A 40 mm steel cross shaft drives a wide rolling fork, and it needs a third bearing near its gear. The end bearings are 1303 mm to each side of the middle, the gear is at 647 mm and this bearing at 519 mm. The gear pushes on the shaft with up to 5 kN, of which 1.7 kN is level. Taking the shaft's axis as datum, the beam that must hold the bearing has its underside 193 mm above, flat from 67 mm on one side to 59 mm on the other. The bearing unit has a 130 mm square flange and four M14 bolts on a 102 mm square. The shaft comes from below with gear and bearings already on it. One per machine, 60 a year.

Without this bearing, 5 kN would bend the shaft by about 40 mm at the gear and throw it out of mesh. With it, the bend stays near 0.5 mm.

The part is a 15 mm S235 plate that hangs from the beam, welded to its underside. Around the bearing it is 140 mm wide, so the flange lies fully on it. It narrows to 110 mm at the top to stay on the beam's flat. There the level push gives 1.7 kN × 193 mm = 330 N m, about 11 MPa. The upright push acts 28 mm off the plate's middle and adds about 32 MPa.

A 44 mm slot runs from the shaft's seat out through the bottom edge, so the built-up shaft lifts straight in. Four M14 threads in the plate take the bearing's bolts without nuts. The plate is laser cut, then drilled and tapped in a jig.

The part in OpenSCAD (millimetres):

```openscad
// Fork steady, drawn flat: the shaft's axis is z through the origin, and y points up to the beam.

$fn = 96;

SIDES = [-1, 1];
MODULE = 3;
TEETH = 30;
PITCH_R = MODULE * TEETH / 2;
AXLE_SLOT = 44;
STEADY_T = 15;
UNIT_HOLES = 102;
FORK_BEAM = [150, 150, 6];
FORK_TOP = 660;
TRACK = [105, 45, 12];
TRACK_Z = 170;
TRACK_TOP = TRACK_Z + TRACK[0];
SHAFT_Z = TRACK_TOP - MODULE + PITCH_R;

function grid(dx, dy) = [for (a = SIDES, b = SIDES) [a * dx / 2, b * dy / 2]];

module holes(d, places) {
    for (p = places)
        translate(p)
            circle(d = d);
}

FORK_BOTTOM = FORK_TOP - FORK_BEAM[1];

// Open toward -y, so that the built-up shaft is lifted in.
module axle_slot() {
    hull()
        for (y = [-400, 0])
            translate([0, y])
                circle(d = AXLE_SLOT);
}

// Carries the shaft's third bearing; `corners` reach up to the beam.
module steady(corners) {
    linear_extrude(STEADY_T)
        difference() {
            polygon(concat([[-70, 70], [-70, -70]], corners));
            axle_slot();
            holes(14, grid(UNIT_HOLES, UNIT_HOLES));
        }
}

top = FORK_BOTTOM - SHAFT_Z;

steady([[70, -70], [70, 70], [55, top], [-55, top]]);
```
